- A long hollow cover hides the front of a gantry beam. At each end it is screwed to a column, and this piece supports it there and closes the end.
- Datum: the column's front face, at the cover's mid-height.
- Inside, the cover is 39.5 mm high above and below the middle as far as 12.5 mm from the column. From there it slopes to 30.4 mm at its front wall, whose inner face is 17.5 mm from the column. The wall is 2.5 mm thick.
- The column has two M4 threads, 16 mm above and below the middle and 9 mm in from the cover's end. The cover has matching holes.
- The column face is 34 mm wide; the cover ends flush with its outer edge.
- 600 a year, indoors.

Without support, two M4 screws would pull a 2.5 mm wall across a 17.5 mm gap and bow it inward. A solid block that fills the section takes the clamping force straight to the column.

Its depth is 17.5 mm, so it touches both column and front wall. Above and below it is 0.5 mm smaller than the cover's inside, so it slips in despite the spread of an extruded section. Its sloping corners follow the cover's.

It is 18 mm long, which puts the screws, 9 mm from the end, in its middle and leaves the outer face flush with the cover. Two 4.5 mm holes run right through, 32 mm apart. The block is milled from 6061 in two set-ups and drilled in a jig.

The model, in FreeCAD:

```python
"""Beam end cap."""

import FreeCAD as App
import Part
from FreeCAD import Vector

Y = Vector(0, 1, 0)
Z = Vector(0, 0, 1)
BOTH = (-1, 1)
SEAM = 0.5
CLEAR = {3: 3.4, 4: 4.5, 5: 5.5, 6: 6.6, 8: 9}
FASCIA_H, FASCIA_FLAT, FASCIA_D, FASCIA_BEVEL, FASCIA_T, FASCIA_SCREWS, FASCIA_CAP_L = 84, 62, 20, 6, 2.5, (364, 16), 18


def drill(shape, d, spots, way, depth):
    return shape.cut([Part.makeCylinder(d / 2, depth, spot, way) for spot in spots])


def pair(apart, way):
    return [way * (s * apart / 2) for s in BOTH]


def fascia_corners(inset):
    half, flat = FASCIA_H / 2 - inset, FASCIA_FLAT / 2 - inset / 4
    knee, front = FASCIA_BEVEL - FASCIA_D + 0.6 * inset, inset - FASCIA_D
    return [(0, half), (knee, half), (front, flat), (front, -flat), (knee, -half), (0, -half)]


corners = [Vector(-FASCIA_CAP_L / 2, y, z - SEAM * (1 if z > 0 else -1)) for y, z in fascia_corners(FASCIA_T)]
cap = Part.Face(Part.makePolygon(corners + corners[:1])).extrude(Vector(FASCIA_CAP_L, 0, 0))
cap = drill(cap, CLEAR[4], pair(2 * FASCIA_SCREWS[1], Z), -Y, FASCIA_D)

result = cap
Part.show(result)
```
